One of these stands on each side of a small trailing wheel and carries the wheel's axle from the fork's top plate. From the swivel axis and the ground, that stainless plate's side edge runs from 53 mm behind to 36 mm ahead, between 263 and 271 mm high, and the axle's centre is 72 mm behind and 128 mm up; the axle's end butts against the leg's inner face and has an M8 thread. Each leg takes 225 N upward, 150 N rearward and 75 N sideways at the axle, in wet grass and paint mist. We build 400 a year.

Sideways force decides the thickness, because the plate is weak only in that direction. The axle is 135 mm below the top plate, so 75 N makes 10 N m. At 4 mm thick and 89 mm wide the root has 237 mm³, and the stress is 43 MPa. Fore and aft the width makes the load trivial.

The leg therefore keeps the top plate's full width at the root and tapers to a 28 mm radius round the axle, where little moment is left. Its slant carries it back to the axle without a bend.

The top edge stops at 269 mm, 2 mm below the plate's upper face, and this step holds a fillet weld. A second fillet, of 3 mm, must run the full width under the plate, in the corner with the leg's inner face. The upper one has a throat of only 1.4 mm, and alone it would see about 340 MPa at its root when the 10 N m bends the leg outward; 304 yields at about 210 MPa. Together, 6 mm apart, the two carry it at 13 MPa. The 8.4 mm hole passes an M8 screw, which clamps the leg against the axle's end. It is laser-cut from 304 and tumbled, and one flat shape serves both sides.

The model, in FreeCAD:

```python
"""Fork leg. x forward from the stem, y up from the ground."""

import math
import FreeCAD as App
import Part
from FreeCAD import Vector

TRAIL = 72
CASTER_R = 128
FORK_T = 4
FORK_Z = 263
CROWN_T = 8
CROWN_X = (-53, 36)


def polar(r, angle, about=(0, 0)):
    return about[0] + r * math.cos(math.radians(angle)), about[1] + r * math.sin(math.radians(angle))


def nosed(points, centre, r):
    """An anticlockwise outline through the points that closes round a circle."""
    turn = [math.degrees(math.atan2(p[1] - centre[1], p[0] - centre[0]) + s * math.acos(r / math.dist(p, centre))) for p, s in ((points[-1], 1), (points[0], -1))]
    a, mid, b = (Vector(*polar(r, turn[0] + (turn[1] - turn[0]) % 360 * k, centre), 0) for k in (0, 0.5, 1))
    sides = Part.makePolygon([b, *(Vector(x, y, 0) for x, y in points), a])
    return Part.Face(Part.Wire([*sides.Edges, Part.Arc(a, mid, b).toShape()]))


(rear, front), top = CROWN_X, FORK_Z + CROWN_T - 2
outline = nosed([(front - 5, FORK_Z - 43), (front, FORK_Z - 5), (front, top), (rear, top), (rear, FORK_Z - 5)], (-TRAIL, CASTER_R), 28)
leg = outline.extrude(Vector(0, 0, FORK_T))
hole = Part.makeCylinder(8.4 / 2, FORK_T + 2, Vector(-TRAIL, CASTER_R, -1))

result = leg.cut(hole)
Part.show(result)
```
